Needed: 600,000 a year, two for each toy robot. The hub carries a rubber tyre and shows on the toy's side.

- Datum: the tyre's middle plane, outward positive.
- Axle: steel, 2.0 mm, knurled near its end, which lies at +1.8 mm.
- A bearing boss on the gearbox ends at -2.1 mm; the hub must not rub on it.
- Tyre: 3 mm wide, moulded with a bore of 20.6 mm and an inner bead 1.2 mm wide that reaches in to 19.4 mm. It wants about 3% of stretch.
- Torque up to 14 mN m.
- A child may pull the wheel outward with 70 N.

The 70 N pull decides the joint with the axle. The hub is ABS, pressed on the knurl with a bore of 1.97 mm that grips over about 3.1 mm. Shear round the knurl is then 70 / (π x 2 x 3.1) = 3.6 MPa, and ABS bears over 20. That counts only if the knurl is crossed, so that the ABS closes in behind its teeth. Along a straight knurl the hub would slide, held by friction alone: 0.03 mm of interference presses with about 17 MPa, which at a friction of 0.3 holds 0.3 x 17 x π x 2 x 3.1 = 99 N when new, but only about 50 N once the ABS has crept. So a crossed knurl is asked of the axle's designer, from -1.6 to +1.5 mm and at most 2.08 mm across its crests, because the gearbox's bearing, with a bore of 2.12 mm, goes on over it. The boss ends at -1.95 mm and leaves 0.15 mm to the gearbox.

The rim is 21.2 mm across, which stretches the tyre by 3%, with a groove of 1.2 mm for its bead. Outside the tyre a lip rises to 22 mm, so the tyre can't walk off that way. The inner edge is chamfered by 0.3 mm, because the tyre goes on from there.

Behind its domed face the hub is hollow, with 1.1 mm left under the groove, so the visible face has no thick rim to sink. Its middle needs a hollow too: from the bore's floor at +1.8 mm to the crown at +4.7 mm the hub would be solid for 2.9 mm, behind a face of about 1.3 mm, and a dimple would show there. So a hole of 1 mm runs on from the bore's floor to +3.4 mm and leaves 1.3 mm over it. The axle's end, chamfered to 1.4 mm, still stops on the floor round it, which a wider hole would take away. The boss round the hole is 1.6 mm thick, so a faint ring may still show. Two slides in the mould form the groove, which a plain two-part mould couldn't release.

The model, in FreeCAD:

```python
"""Wheel hub."""

import FreeCAD as App
import Part
from FreeCAD import Vector

WHEEL_X = 19.2
TYRE_WIDE = 3
RIM_R = 10.6
GROOVE_R = 10
GROOVE_WIDE = 1.2
HUB_R, HUB_CROWN, HUB_RING_R = 11, 4.7, 8.2
AXLE_D = 2
AXLE_END = 21
TIGHT = 0.03  # interference before the axle's crossed knurl
BEARING_X = 17.1
CORE_D, CORE_TOP = 1, 3.4  # a hole beyond the bore's floor, against a dimple in the face

side, groove, bore = TYRE_WIDE / 2, GROOVE_WIDE / 2, (AXLE_D - TIGHT) / 2
foot, floor = BEARING_X + 0.15 - WHEEL_X, AXLE_END - WHEEL_X

crown = Part.Arc(
    Vector(0, 0, HUB_CROWN),
    Vector(HUB_RING_R / 2, 0, HUB_CROWN - 0.25),
    Vector(HUB_RING_R, 0, HUB_CROWN - 1.05),
).toShape()
step = Part.makeLine(
    Vector(HUB_RING_R, 0, HUB_CROWN - 1.05),
    Vector(HUB_RING_R + 0.3, 0, HUB_CROWN - 1.35),
)
shoulder = Part.Arc(
    Vector(HUB_RING_R + 0.3, 0, HUB_CROWN - 1.35),
    Vector(HUB_R - 1, 0, side + 1.2),
    Vector(HUB_R, 0, side + 0.6),
).toShape()
points = [
    (HUB_R, side + 0.6), (HUB_R, side), (RIM_R, side), (RIM_R, groove),
    (GROOVE_R, groove), (GROOVE_R, -groove), (RIM_R, -groove),
    (RIM_R, -side + 0.3), (RIM_R - 0.3, -side),
    (GROOVE_R - 1.1, -side), (GROOVE_R - 1.2, side),
    (HUB_RING_R - 0.6, HUB_CROWN - 2.2), (2.15, HUB_CROWN - 1.3), (2, foot),
    (bore + 0.3, foot), (bore, foot + 0.3), (bore, floor),
    (CORE_D / 2, floor), (CORE_D / 2, CORE_TOP), (0, CORE_TOP), (0, HUB_CROWN),
]
rest = Part.makePolygon([Vector(x, 0, z) for x, z in points])

profile = Part.Face(Part.Wire([crown, step, shoulder] + rest.Edges))
result = profile.revolve(Vector(0, 0, 0), Vector(0, 0, 1), 360)
Part.show(result)
```
